Two sliders run toward each other inside a channel-shaped base. If the controller fails, their end bumpers must meet a fixed stop midway between them.

- The stop stands on the base's flat floor, which is 6.5 mm thick and can be threaded M4. The channel is 48 mm wide.
- The bumpers have 12 mm round noses, centred 10.5 mm above the floor on the channel's centreline.
- At the end of the normal stroke the two noses are 50 mm apart. Each slider may run 2 mm further before it touches.
- Screw heads on the sliders start 14.7 mm to each side of the centreline, 4.3 mm behind the noses. They must not strike the stop.
- A belt runs 24 mm above the floor.
- One bumper can push with about 1.6 kN.
- 300 a year.

The length follows from the gap: 50 less 2 mm at each end is 46 mm. A plain block does the job, so I saw it from 6061-T6 flat bar, counterbore it and anodise it.

It is 16 mm wide and 18 mm high. That backs the whole 12 mm nose, with 2 mm to spare at each side, and stays 6.7 mm inside the screw heads. The belt passes 6 mm above.

Two M4 screws, 28 mm apart, hold it from above. Their heads sit in counterbores 8 mm deep, so 10 mm of metal is left below, and an M4 x 16 screw reaches 6 mm into the floor without coming through. If one slider hits alone and friction gives way, the screws see 1,600 / (2 x 8.8) = 91 MPa in shear.

The model, in CadQuery:

```python
"""Centre stop."""

import cadquery as cq

CLEAR = {2.5: 2.9, 3: 3.4, 4: 4.5, 5: 5.5}  # ISO 273 medium
M4_CBORE = 8
SIDES = (-1, 1)
BLOCK_L = 72
BUMPER_L = 20
BUMPER_X = BLOCK_L / 2 + BUMPER_L
STROKE, SLIDER_A_X, SLIDER_B_X = 600, 74, 1436
STOP_GAP = 2
STOP_W, STOP_H, STOP_SCREW_X, STOP_SEAT = 16, 18, 14, 10
STOP_L = SLIDER_B_X - SLIDER_A_X - 2 * (STROKE + BUMPER_X + STOP_GAP)


stop = (
    cq.Workplane("XY")
    .box(STOP_L, STOP_W, STOP_H, centered=(True, True, False))
    .faces(">Z")
    .workplane()
    .pushPoints([(s * STOP_SCREW_X, 0) for s in SIDES])
    .cboreHole(CLEAR[4], M4_CBORE, STOP_H - STOP_SEAT)
)

result = stop
```
